Inside a collet chuck, an adjustable stop sets how deep the cutter's shank goes. Coolant has to get past it. All depths are in mm behind the chuck's end face.

- Chuck bore: at least 10.5 across down to 32, then M10x1.5 thread to 58, with 3 at the bottom kept for the tap's lead; an 8.5 coolant passage beyond.
- The stop's front face must stand anywhere from 13 to 30, with at least 6 in the thread.
- The collet reaches down to 22. For shanks over 7 mm the stop follows into its bore.
- Stops flat shanks of 1 to 10 mm, with up to 7 kN of thrust from the largest.
- Turned by a 4 mm hexagon key from the rear, or a 0.6 x 3.5 screwdriver from the front.
- Coolant at 20 bar from the rear, 12 mm² open through the stop; some must reach a drilled cutter under its shank.
- Goes in and out from the front.

Yearly need: 6,000.

The foremost position sets the length. With the face at 13 and 6 mm in a thread that starts at 32, the rear end lies at 38, so the screw is 25 long. Its first 9 mm are slimmed to 7 across to enter the larger collets, which keeps the M10 part behind 22.

The tip is closed, because a 1 mm shank would drop into an open bore. Coolant comes up a 4.2 bore (13.9 mm²) and leaves by a 4 mm cross hole 5 behind the face. The screwdriver slot, 0.7 by 1.5, also carries coolant under the shank.

It is turned and threaded from 42CrMo4 bar, drilled, slotted and broached, then hardened and blackened. Beside the cross hole 12 mm² remain, so 7 kN gives about 600 MPa; soft steel would yield. The key's socket is 6 deep, with a 5 mm relief where the broach's chips break off.

The model, in CadQuery:

```python
"""Stop screw: z = 0 is its own closed front face, not the chuck's end face, and +z points to the front."""

from math import cos, radians, tan
import cadquery as cq

STOP_D = 10
STOP_L, STOP_CHAMFER, TIP_D, TIP_L, TIP_R = 25, 1, 7, 9, 0.5
STOP_BORE, OUTLET_D, OUTLET_DEPTH = 4.2, 4, 5
KEY_AF, KEY_DEPTH, KEY_MOUTH_D = 4.04, 6, 5.2  # ISO 4026 socket for a 4 key from the rear
KEY_RELIEF_D, KEY_RELIEF_W = 5, 1.5  # the broach's chips break off here
BLADE_W, BLADE_DEPTH = 0.7, 1.5  # slot for a 0.6 screwdriver from the nose


def drill_point(d, z):
    """The 118 degree point that ends a hole drilled upward to z."""
    return cq.Workplane(obj=cq.Solid.makeCone(d / 2, 0, d / 2 / tan(radians(59)), pnt=cq.Vector(0, 0, z)))


# The fillet at the foot of the tip runs straight into the shoulder's chamfer
screw = (
    cq.Workplane("XZ")
    .lineTo(TIP_D / 2 - TIP_R, 0)
    .tangentArcPoint((TIP_R, -TIP_R))
    .lineTo(TIP_D / 2, -TIP_L + TIP_R)
    .tangentArcPoint((TIP_R, -TIP_R))
    .lineTo(STOP_D / 2, -TIP_L - STOP_CHAMFER)
    .lineTo(STOP_D / 2, -STOP_L + STOP_CHAMFER)
    .lineTo(STOP_D / 2 - STOP_CHAMFER, -STOP_L)
    .lineTo(0, -STOP_L)
    .close()
    .revolve(360, (0, 0, 0), (0, 1, 0))
)

# Coolant bore and cross hole
screw = (
    screw.faces("<Z")
    .workplane()
    .cskHole(STOP_BORE, KEY_MOUTH_D, 90, depth=STOP_L - OUTLET_DEPTH)
    .cut(drill_point(STOP_BORE, -OUTLET_DEPTH))
    .cut(cq.Workplane("YZ", origin=(-STOP_D, 0, -OUTLET_DEPTH)).circle(OUTLET_D / 2).extrude(2 * STOP_D))
)

# Socket with its relief, and the slot
rear = cq.Plane(origin=(0, 0, -STOP_L), xDir=(1, 0, 0), normal=(0, 0, -1))
socket = cq.Workplane(rear).polygon(6, KEY_AF / cos(radians(30))).extrude(-KEY_DEPTH)
relief = cq.Workplane(rear).workplane(offset=-KEY_DEPTH).circle(KEY_RELIEF_D / 2).extrude(-KEY_RELIEF_W)
slot = cq.Workplane("XY").rect(BLADE_W, STOP_D).extrude(-BLADE_DEPTH)
screw = screw.cut(socket).cut(relief).cut(slot)

result = screw
```
